- Carries current from one face of a button cell to a soldered wire in a vibrating toy. The same piece serves both faces; its wire always comes from the toy's front.
- Datum: the ledge that it stands on and the plastic wall behind it.
- Cell centre: 2.15 mm above the ledge. Cell face: 0.9 mm from the wall with a 5.4 mm cell, 1.1 mm with a 5.0 mm one.
- Groove in the ABS wall: 5.86 mm wide, about 0.2 mm deep behind its lips, open at the top for pushing the piece in. Wall and groove end 3.5 mm above the ledge.
- A stop on the upper body sits 7.1 mm above the ledge.
- The 2 g cell is shaken at up to 85 m/s², so 0.17 N; contact must hold on the thinnest cell.
- Wire: 0.5 mm over its sleeve.
- Dry indoor use; 600,000 a year.

Only 0.9 mm lies between wall and cell, so the contact is a flat spring of 0.15 mm strip. A finger 2.2 mm wide hangs from the top of a closed frame and meets the cell near its centre. The frame lies on the wall above, below and beside that point, so the wall takes the force and the barbs only keep the piece in its groove.

The finger is 3.2 mm long and sits at 15° against the cell. Formed 7° further, it is pushed back by 0.37 mm. At an estimated 2.7 N/mm for finger and frame together, as both bend, that gives 1.0 N, and about 0.5 N on a 5.0 mm cell, well above 0.17 N. The peak stress is estimated at 950 MPa, so the 301 stainless has to be full hard; a sample must confirm it.

At 600,000 a year it is stamped in a progressive die and nickel plated to take solder. A solder hole in each top corner lets one shape serve both sides.

The model, in CadQuery:

```python
"""Contact. A barbed frame with a solder hole in each top corner, and the spring finger that hangs in it. x runs up the toy.

The finger is drawn as it sits against the cell; it is formed 7 degrees further out.
"""

import math
import cadquery as cq

CELL_H = 5.4
CONTACT_T, CONTACT_W, CONTACT_H, CONTACT_CORNER_R = 0.15, 5.6, 6.9, 0.5
CONTACT_BAR, CONTACT_SILL = 1.1, 0.65  # the frame above and below the finger
CONTACT_X = 3.6  # from the cell's middle to the wall behind the contact
FINGER_W, FINGER_GAP, FINGER_BITE = 2.2, 0.5, 0.02
FINGER_ROOT = CONTACT_H - CONTACT_BAR - FINGER_GAP
FINGER_ANGLE, FINGER_TIP_ANGLE, FINGER_TIP_L, FINGER_BEND_R = 15, 50, 1.2, 0.6
BARB_X = 0.8
BARB_L = 1.2
BARB_H = 0.35
SOLDER_HOLE_D, SOLDER_HOLE_X = 0.5, CONTACT_H - 0.6
TAB_Y = (CONTACT_W / 2 + FINGER_W / 2 + FINGER_GAP) / 2  # middle of each side of the frame


def finger_length():
    """From the finger's root to its crest, so that the crest lies on the cell's face."""
    radius = FINGER_BEND_R + CONTACT_T / 2
    half_bend = math.radians(FINGER_TIP_ANGLE / 2)
    rounding = radius * (math.cos(half_bend - math.radians(FINGER_ANGLE)) / math.cos(half_bend) - 1)
    return (CONTACT_X - CELL_H / 2 + FINGER_BITE - CONTACT_T + rounding) / math.sin(math.radians(FINGER_ANGLE))


def polar(length, angle):
    """A vector in the finger's profile, by length and angle in degrees."""
    return cq.Vector(length * math.cos(math.radians(angle)), length * math.sin(math.radians(angle)))


def bend_edges(*points):
    """Selects the edges across the finger at these points of its profile."""
    first, second = [cq.selectors.NearestToPointSelector((p.x, 0, p.y)) for p in points]
    return first + second


edge, window = CONTACT_W / 2, CONTACT_H - CONTACT_BAR - CONTACT_SILL
start = FINGER_ROOT + FINGER_GAP / 2

barb = (
    cq.Workplane("XY")
    .polyline([
        (BARB_X, edge),
        (BARB_X + BARB_L, edge),
        (BARB_X + BARB_L - BARB_H, edge + BARB_H),
        (BARB_X + BARB_L / 2, edge + BARB_H),
    ])
    .close()
    .extrude(CONTACT_T)
)
frame = (
    cq.Workplane("XY")
    .box(CONTACT_H, CONTACT_W, CONTACT_T, centered=(False, True, False))
    .edges("|Z")
    .fillet(CONTACT_CORNER_R)
    .pushPoints([((CONTACT_SILL + start) / 2, 0)])
    .rect(start - CONTACT_SILL, FINGER_W + FINGER_GAP)
    .cutBlind(CONTACT_T)
    .pushPoints([(CONTACT_SILL + window / 2, side * (FINGER_W + FINGER_GAP) / 2) for side in (1, -1)])
    .slot2D(window, FINGER_GAP)
    .cutBlind(CONTACT_T)
    .pushPoints([(SOLDER_HOLE_X, TAB_Y), (SOLDER_HOLE_X, -TAB_Y)])
    .circle(SOLDER_HOLE_D / 2)
    .cutBlind(CONTACT_T)
    .union(barb)
    .union(barb.mirror("XZ"))
)

# the finger's middle line
root = cq.Vector(FINGER_ROOT, CONTACT_T / 2)
crest = root - polar(finger_length(), -FINGER_ANGLE)
tip = crest - polar(FINGER_TIP_L, FINGER_TIP_ANGLE - FINGER_ANGLE)

# from the middle line to the finger's upper face, at the root, crest and tip
half_t = CONTACT_T / 2
to_root = polar(half_t / math.cos(math.radians(FINGER_ANGLE / 2)), 90 - FINGER_ANGLE / 2)
to_crest = polar(half_t / math.cos(math.radians(FINGER_TIP_ANGLE / 2)), 90 - FINGER_ANGLE + FINGER_TIP_ANGLE / 2)
to_tip = polar(half_t, 90 - FINGER_ANGLE + FINGER_TIP_ANGLE)

finger = (
    cq.Workplane("XZ", origin=(0, FINGER_W / 2, 0))
    .polyline([
        (start, CONTACT_T),
        root + to_root,
        crest + to_crest,
        tip + to_tip,
        tip - to_tip,
        crest - to_crest,
        root - to_root,
        (start, 0),
    ])
    .close()
    .extrude(FINGER_W)
    .edges(bend_edges(root + to_root, crest - to_crest))
    .fillet(FINGER_BEND_R)
    .edges(bend_edges(root - to_root, crest + to_crest))
    .fillet(FINGER_BEND_R + CONTACT_T)
)

result = frame.union(finger)
```
